- Stiffens a robot's 15 mm aluminium head plate, which carries the two guide blocks of a vertical arm. One rib stands on each side of the arm.
- Datum: the lower block's middle. The upper block is 330 mm above it.
- Load: in a hard stop the blocks push and pull the plate with up to 4 kN in opposite directions.
- The plate has eight M6 threads at 50 mm pitch for each rib, the lowest 24 mm below the datum.
- Room: 18 mm between arm and belt; from 50 mm below the datum to 45 mm above the upper block's middle; 85 mm forward to a cover.
- One rib also carries two M5 cover posts, level with the datum and 340 mm above it.
- The arm's end flange is wider than the space between the ribs.
- 800 a year.

Depth does the work here. A bar 12 mm thick, set on edge and 60 mm deep, has 12 × 60³/12 = 216,000 mm⁴. The plate alone, about 230 mm wide, has 65,000, so the pair outweighs it more than six times. Twelve millimetres also fits between arm and belt.

At 390 mm long, the rib reaches past the middles of both blocks, so the plate is held where it is loaded. I saw it from 6061-T6 flat bar, which leaves only holes to machine.

Because the arm's flange has to pass first, the rib must go on from the front. Eight 6.6 mm holes run through its full depth for long M6 screws. Two M5 threads in the front edge take the cover posts. Both ribs get them, so there is one part to stock.

The model, in FreeCAD:

```python
"""Head rib. Is screwed on edge to the head plate once the arm's flange has passed; the right one carries the side cover.
It bears on the plate at y = 0; z = 0 lies 40 mm above the lower block's middle."""

import math
import FreeCAD as App
import Part
from FreeCAD import Vector

BACK = Vector(0, 1, 0)
FRONT = Vector(0, -1, 0)

PITCH = {3: 0.5, 4: 0.7, 5: 0.8, 6: 1, 8: 1.25, 10: 1.5, 12: 1.75}  # ISO metric coarse
CLEAR = {3: 3.4, 4: 4.5, 5: 5.5, 6: 6.6, 8: 9, 10: 11, 12: 13.5}  # ISO 273 medium
HEAD_RIB, HEAD_RIB_X, HEAD_RIB_Z, HEAD_RIB_BOLTS = (12, 60), (289, 385), (-78, 312), range(-64, 287, 50)  # on both sides of the arm, from one vertical block to the other
HEAD_SIDE_POSTS = [(HEAD_RIB_X[1], z) for z in (-40, 300)]


def drill(shape, points, way, d, depth):
    for p in points:
        shape = shape.cut(Part.makeCylinder(d / 2, depth, p, way))
    return shape


def pointed(shape, points, way, d, depth):
    """A blind hole that ends in the drill's point."""
    tip = d / 2 * math.tan(math.radians(20))
    shape = drill(shape, points, way, d, depth)
    for p in points:
        shape = shape.cut(Part.makeCone(d / 2, 0, tip, p + way * depth, way))
    return shape


def tap(shape, points, way, d, depth):
    """A blind thread, with three pitches of core hole under it."""
    shape = pointed(shape, points, way, round((d - PITCH[d]) * 10 + 0.01) / 10, depth + 3 * PITCH[d])
    return drill(shape, points, way, d, depth)


t, h = HEAD_RIB
part = Part.makeBox(t, h, HEAD_RIB_Z[1] - HEAD_RIB_Z[0], Vector(-t / 2, -h, HEAD_RIB_Z[0]))
part = drill(part, [Vector(0, 0, z) for z in HEAD_RIB_BOLTS], FRONT, CLEAR[6], h)
part = tap(part, [Vector(0, -h, z) for _, z in HEAD_SIDE_POSTS], BACK, 5, 11)

result = part
Part.show(result)
```
